A suction hose full of spent grit has to come off a blasting tool quickly, and turn freely while the tool swings. This piece joins the two.

Datum: the mouth of the tool's socket, on its axis.
- Socket: 64 mm bore, 45 mm deep. Grit comes in through a 59 mm bore in its floor.
- A sprung catch on the tool holds the tail in. Its tooth is 8 mm wide and ramped on the outside, its tip stands 42.5 mm from the axis, and its holding face is 5.4 mm outside the mouth. Pushing the tail in must lift the tooth by itself.
- Hose: 63.5 mm bore, held by a hose clip.
- Pull: up to 150 N of hose drag.
- Air and grit flow outward; keep the way smooth.
- 40 a year.

The tail is sintered in PA12, standing on end, so the round surfaces come out even. It needs no mould for 40 pieces.

The plug is 63.5 mm, 0.25 mm clear of the socket all round, and stops 2 mm short of its floor, so it swivels without jamming on dust. A collar of 93 x 5 mm sits against the mouth. Its leading edge is tapered, to ride along the ramp of the catch's tooth and lift it; the tooth then drops 4 mm deep behind the square back. At 150 N that bears 150 / (4 × 8) = 4.7 MPa.

The hose end is 45 mm long with three barbs, each 1 mm high. They slope toward the tip and are square toward the collar: the hose slides on and resists pulling off. The bore is 56 mm, with a long taper at the inlet so that grit meets no step. That leaves 3.75 mm of wall over most of its length.

CAD program (build123d, mm):

```python
"""Suction tail. It swivels in the tool's socket, and the catch rides over its collar; Z = 0 is the socket's mouth."""

from build123d import *

SOCKET_BORE = 64
SOCKET_DEPTH = 45
TAIL_D, TAIL_BORE, TAIL_LENGTH, TAIL_BARBS, TAIL_COLLAR = 63.5, 56, 45, 3, (93, 5)  # for 2 1/2 inch suction hose of 63.5 bore under a hose clip


def outline(points, plane=Plane.XY, r=0):
    with BuildSketch(plane) as sketch:
        with BuildLine():
            Polyline(*points, close=True)
        make_face()
        if r:
            fillet(sketch.vertices(), r)
    return sketch.sketch


def turned(points, mode=Mode.ADD):
    """Revolves (radius, height) points about Z."""
    revolve(outline(points, Plane.XZ), Axis.Z, mode=mode)


plug, bore, r, (collar, t) = SOCKET_BORE / 2 - 0.25, TAIL_BORE / 2, TAIL_D / 2, TAIL_COLLAR
pitch = TAIL_LENGTH / (TAIL_BARBS + 1)
barbs = [point for k in range(1, TAIL_BARBS + 1) for point in ((r, t + k * pitch), (r + 1, t + k * pitch))]
with BuildPart() as part:
    turned([(bore + 1.5, 2 - SOCKET_DEPTH), (plug - 0.8, 2 - SOCKET_DEPTH), (plug, 4 - SOCKET_DEPTH), (plug, 0), (collar / 2 - 2, 0), (collar / 2, t - 1.5), (collar / 2, t), (r, t),
            *barbs, (r - 1, t + TAIL_LENGTH), (bore, t + TAIL_LENGTH), (bore, 12 - SOCKET_DEPTH)])

result = part.part
```
